Housing of a 10 bar pneumatic slide with two parallel pistons; 2,000 a year. Datum: body middle, x along the rods, rod axes at z = 0.

- Pistons: 20 mm, 46 mm apart.
- Each bore end, depths from the end face: bearing cartridge pressed into 21 H7 down to 17.7, but waisted to 15 mm at 10.2 to 15.8; its O-ring seals on 20 mm at 18.8 to 20.2; air passes its nose at 21 to 26.5; circlip DIN 472, 21 x 1, at 1.5.
- End plates, 149 mm apart, travel 25 mm and span z = −11 to 14. Body lower on top, proud below. Leave 10 mm at each end for an M6 x 20 stop screw on the centreline.
- Mounting at x = −21 and −1: M5 from above, M6 from below, 9 H7 seats underneath. One side: four M5, 77 x 16.5.
- Air: M5 on the other side, or from below.
- Top: two type 8 switch slots, 5.3 mouth, 6.5 inside, 5.3 deep.

The section is constant apart from holes, so it is extruded in 6063-T6, sawn, machined and anodised. At 2,000 a year the die pays, and it forms the switch slots as well.

The body is 103 x 72 x 24 mm. That leaves 2 mm of wall over the bores and puts the underside 1 mm below the plates and the top 2 mm below theirs. Each 21 mm seat ends in a cone at 30° to the axis, which stops the cartridge and leads seals into the bore.

The M5 ports lie 6 mm below the axes, where the wall is about 4 mm thick. Each drilling runs on through the web, so one port feeds both bores. It opens into a 21.2 mm undercut with ramps, which keeps edges away from passing seals.

Two M4 ports feed from below. The left one is moved to x = −41, clear of the centring seat, and a 2.4 mm lengthwise channel joins it to its cross drilling. A 2.5 mm ball, pressed into a 2.45 mm seat, closes the channel at the end face.

The part in CadQuery (millimetres):

```python
"""Body."""

import math
import cadquery as cq

BORE = 20
ROD_PITCH = 46
PITCH = {4: 0.7, 5: 0.8, 6: 1}  # ISO metric coarse
DRILL_POINT = 140
MOUTH = 0.25  # chamfer of tapped holes, seats and pockets
LEAD_ANGLE = 30  # lead-in for seals and press fits
BODY_L, BODY_W, BODY_H = 103, 72, 24
BODY_CORNER, BODY_EDGE = 0.8, 0.2
SLOT_PITCH = 17.5
SLOT_MOUTH, SLOT_W, SLOT_DEPTH, SLOT_LIP = 5.3, 6.5, 5.3, 2  # sensor slot type 8
SLOT_CORNER = 0.4
SEAT_D = 21  # H7; piston seals and O-rings pass it, and the holes in it, without touching
SEAT_DEPTH = 17.7  # a cone follows, which leads the seals in and stops the cartridge
CLIP_DEPTH = 1.5
CLIP_GROOVE_D, CLIP_GROOVE_W = 22, 1.1  # DIN 472 for a 21 bore
MOUNT_M, MOUNT_PITCH, MOUNT_FROM_END = 6, 20, 30.5  # drill the M6 core 5.1, which lets an M5 screw through
MOUNT_BORE_D, MOUNT_BORE_DEPTH = 9.2, 5.7  # takes an ISO 4762 M5 head
SLEEVE_SEAT_D, SLEEVE_SEAT_DEPTH = 9.01, 2.1
SIDE_M, SIDE_PITCH_X, SIDE_PITCH_Z = 5, 77, 16.5
SIDE_THREAD, SIDE_DRILL = 7.5, 9  # 1.5 d; they break only into the closed room round a cartridge's waist, and end before a screw can touch it
STOP_M = 6
STOP_THREAD, STOP_DRILL = 15.5, 17.5
PORT_M, PORT_PITCH, PORT_DROP = 5, 55, 6  # M5 air ports on the far side, below the axes where the wall is thicker
PORT_DEPTH = (BODY_L - PORT_PITCH) / 2  # from the end face
PORT_THREAD = 8  # right through the wall, for M5 push-in fittings with 4 of thread
CROSS_DRILL = 53  # from a port through the far bore and the web into the near bore
UNDERCUT_D, UNDERCUT_W = 21.2, 5  # ports and cross drillings open here, clear of a passing piston seal; a lead-in on each side
BASE_M, BASE_THREAD, BASE_DRILL = 4, 6, 7.5  # plugged second ports in the underside, to feed it through a base plate with O-rings
CHANNEL_Y, CHANNEL_DROP = -6.5, 8.7  # a lengthwise air way joins the left base port to the left cross drilling
CHANNEL_D, CHANNEL_L = 2.4, PORT_DEPTH + 2
BALL_SEAT_D = 2.45
BALL_SEAT_DEPTH = 3
BALL_MOUTH = 0.1
SIDES = (1, -1)
ROD_Y = [side * ROD_PITCH / 2 for side in SIDES]
MOUNT_X = [-BODY_L / 2 + MOUNT_FROM_END + k * MOUNT_PITCH for k in range(2)]
SIDE_XZ = [(a * SIDE_PITCH_X / 2, b * SIDE_PITCH_Z / 2) for a in SIDES for b in SIDES]
PORT_X = [side * PORT_PITCH / 2 for side in SIDES]
BASE_X = [PORT_X[0], MOUNT_X[0] - MOUNT_PITCH]  # the left one stands off its cross drilling, where the sleeve seat leaves no face for an O-ring


def core(m):
    """Tap drill of a metric thread."""
    return m - PITCH[m]


def point(d):
    """Height of a drill's point."""
    return d / 2 / math.tan(math.radians(DRILL_POINT / 2))


def lead(radial, angle=LEAD_ANGLE):
    """Length of a lead-in."""
    return radial / math.tan(math.radians(angle))


def facing(origin, outward):
    """A place on a face; holes go down its -z."""
    return cq.Location(cq.Plane(origin=origin, normal=outward))


def cutter(*profile):
    """The room of a hole, from (radius, depth) pairs."""
    points = [(0, 0)] + [(r, -depth) for r, depth in profile]
    if profile[-1][0]:
        points.append((0, -profile[-1][1]))
    return cq.Workplane("XZ").polyline(points).close().revolve(360, (0, 0, 0), (0, 1, 0))


def drilled_hole(d, depth):
    return cutter((d / 2, 0), (d / 2, depth), (0, depth + point(d)))


def tapped_hole(m, thread, drill):
    return cutter((m / 2 + MOUTH, 0), (m / 2, MOUTH), (m / 2, thread), (core(m) / 2, thread), (core(m) / 2, drill), (0, drill + point(core(m))))


def pocket(d, depth, mouth=MOUTH):
    return cutter((d / 2 + mouth, 0), (d / 2, mouth), (d / 2, depth))


def cut_at(body, room, places):
    """Cut the same hole at each place."""
    for place in places:
        body = body.cut(room.val().moved(place))
    return body


def body_section(bore):
    """The extrusion: two bores and two sensor slots."""
    top, undercut = BODY_H / 2, (SLOT_W - SLOT_MOUTH) / 2
    flank = [(SLOT_MOUTH / 2, top), (SLOT_MOUTH / 2, top - SLOT_LIP), (SLOT_W / 2, top - SLOT_LIP - undercut), (SLOT_W / 2, top - SLOT_DEPTH)]
    slot = [(-y, z) for y, z in flank] + flank[::-1]
    return (
        cq.Sketch()
        .rect(BODY_W, BODY_H)
        .push([(side * SLOT_PITCH / 2, 0) for side in SIDES])
        .polygon(slot + slot[:1], mode="s")
        .reset()
        .vertices(cq.selectors.BoxSelector((-SLOT_PITCH, -BODY_H, -1), (SLOT_PITCH, BODY_H, 1)))
        .fillet(SLOT_CORNER)
        .reset()
        .push([(y, 0) for y in ROD_Y])
        .circle(bore / 2, mode="s")
        .reset()
    )


end, top = BODY_L / 2, BODY_H / 2
near, far, ramp = PORT_DEPTH - UNDERCUT_W / 2, PORT_DEPTH + UNDERCUT_W / 2, lead((UNDERCUT_D - BORE) / 2)
seat = cutter(
    (SEAT_D / 2 + MOUTH, 0), (SEAT_D / 2, MOUTH),
    (SEAT_D / 2, CLIP_DEPTH), (CLIP_GROOVE_D / 2, CLIP_DEPTH), (CLIP_GROOVE_D / 2, CLIP_DEPTH + CLIP_GROOVE_W), (SEAT_D / 2, CLIP_DEPTH + CLIP_GROOVE_W),
    (SEAT_D / 2, SEAT_DEPTH), (BORE / 2, SEAT_DEPTH + lead((SEAT_D - BORE) / 2)),
    (BORE / 2, near - ramp), (UNDERCUT_D / 2, near), (UNDERCUT_D / 2, far), (BORE / 2, far + ramp),
)
stop_hole = tapped_hole(STOP_M, STOP_THREAD, STOP_DRILL)
side_hole = tapped_hole(SIDE_M, SIDE_THREAD, SIDE_DRILL)
port = tapped_hole(PORT_M, PORT_THREAD, CROSS_DRILL)
base_port = tapped_hole(BASE_M, BASE_THREAD, BASE_DRILL)
mount_mouth = pocket(MOUNT_M, PITCH[MOUNT_M])
sleeve_seat = pocket(SLEEVE_SEAT_D, SLEEVE_SEAT_DEPTH)
ball_seat = pocket(BALL_SEAT_D, BALL_SEAT_DEPTH, BALL_MOUTH)
channel = drilled_hole(CHANNEL_D, CHANNEL_L)

extrusion = cq.Workplane("YZ").placeSketch(body_section(BORE)).extrude(BODY_L, both=True)
body = (
    cq.Workplane("XY")
    .box(BODY_L, BODY_W, BODY_H)
    .edges("|X").fillet(BODY_CORNER)
    .faces("|X").edges().chamfer(BODY_EDGE)
    .intersect(extrusion)
)
# cartridge seats with their undercuts, and stop screw holes
body = cut_at(body, seat, [facing((side * end, y, 0), (side, 0, 0)) for side in SIDES for y in ROD_Y])
body = cut_at(body, stop_hole, [facing((side * end, 0, 0), (side, 0, 0)) for side in SIDES])
# mounting holes
body = (
    body.copyWorkplane(cq.Workplane("XY", origin=(0, 0, top)))
    .pushPoints([(x, 0) for x in MOUNT_X])
    .cboreHole(MOUNT_M, MOUNT_BORE_D, MOUNT_BORE_DEPTH)
)
body = cut_at(body, mount_mouth, [cq.Location((x, 0, top - MOUNT_BORE_DEPTH)) for x in MOUNT_X])
body = cut_at(body, sleeve_seat, [facing((x, 0, -top), (0, 0, -1)) for x in MOUNT_X])
body = cut_at(body, side_hole, [facing((x, -BODY_W / 2, z), (0, -1, 0)) for x, z in SIDE_XZ])
# air ways
body = cut_at(body, port, [facing((x, BODY_W / 2, -PORT_DROP), (0, 1, 0)) for x in PORT_X])
channel_end = facing((-end, CHANNEL_Y, -CHANNEL_DROP), (-1, 0, 0))
body = cut_at(body, ball_seat, [channel_end])
body = cut_at(body, channel, [channel_end])
body = cut_at(body, base_port, [facing((x, CHANNEL_Y, -top), (0, 0, -1)) for x in BASE_X])

result = body
```
